A cylindrical stainless tank, 250 mm in outside diameter, hangs through a 254 mm hole in a cabinet's steel deck. This part joins the two near the foot of the tank, which with its stirrer stands about 500 mm above the deck. The deck is 2.7 mm thick and has four M4 nuts on a 270 mm circle, at 45° to the cabinet's sides. Full, with lid and stirrer, the tank weighs about 35 kg. Spilt resin and solvent get wiped off the deck around it. The tank is lifted out upward for service. 300 a year are needed.

A flat ring welded round the tank rests on the deck and carries it. The weight goes straight down on to the deck, and the four screws keep the tank from shifting, turning or tipping. Without them, a push of about 350 × 143 / 500 = 100 N at the top of the stirrer would tip a full tank, and less would tip an empty one.

I cut it by laser from 4.76 mm stainless 304, which welds to the tank and stands solvent. The bore is 250.2 mm, so it slides along the shell to its height before welding. With an outside of 286 mm it overlaps the deck by (286 - 254) / 2 = 16 mm all round, and keeps 5.5 mm of metal outside the screw holes.

The lever from shell to deck edge is only 2 mm, so 350 N hardly bends it. The thickness is there to keep the ring flat while it is welded.

The screw holes are 5 mm for M4. That half millimetre each way takes up welding distortion and the nuts' own scatter.

The model, in build123d:

```python
"""Tank collar."""

import math
from functools import cache
from build123d import *

UP = (0, 0, 1)
DOWN = (0, 0, -1)
RIGHT = (1, 0, 0)
BACK = (0, 1, 0)
HANG = (Align.CENTER, Align.CENTER, Align.MAX)
CUT = Mode.SUBTRACT


def circle_of(radius, count, z, start=0):
    return [(radius * math.cos(a := math.radians(start + 360 * k / count)), radius * math.sin(a), z) for k in range(count)]


PLATE5 = 4.76
CLEAR = {3: 3.4, 4: 4.5, 5: 5.5, 6: 6.6}
TANK_D = 250
RING_D = 286
RING_PCD = 270


def at(points, way=UP, across=None):
    """Places at the points, with their z along way."""
    return [Location(Plane(p, across or (RIGHT if abs(way[0]) < 0.9 else BACK), way)) for p in points]


def drill(points, way, d, depth, lead=0):
    """Holes whose mouths lie at the points and look along way; lead is a chamfer of the mouth."""
    with Locations(*at(points, way)):
        Cylinder(d / 2, depth, align=HANG, mode=CUT)
        if lead:
            Cone(d / 2, d / 2 + lead, lead, align=HANG, mode=CUT)


TANK_SCREWS = circle_of(RING_PCD / 2, 4, 0, 45)


def tank_ring(bore, thick):
    with BuildSketch() as outline:
        Circle(RING_D / 2)
        if bore:
            Circle(bore / 2, mode=CUT)
    extrude(outline.sketch, amount=thick)


@cache
def make_tank_collar():
    with BuildPart() as collar:
        tank_ring(TANK_D + 0.2, PLATE5)
        drill(TANK_SCREWS, DOWN, CLEAR[4] + 0.5, PLATE5)
    return collar.part


result = make_tank_collar()
```
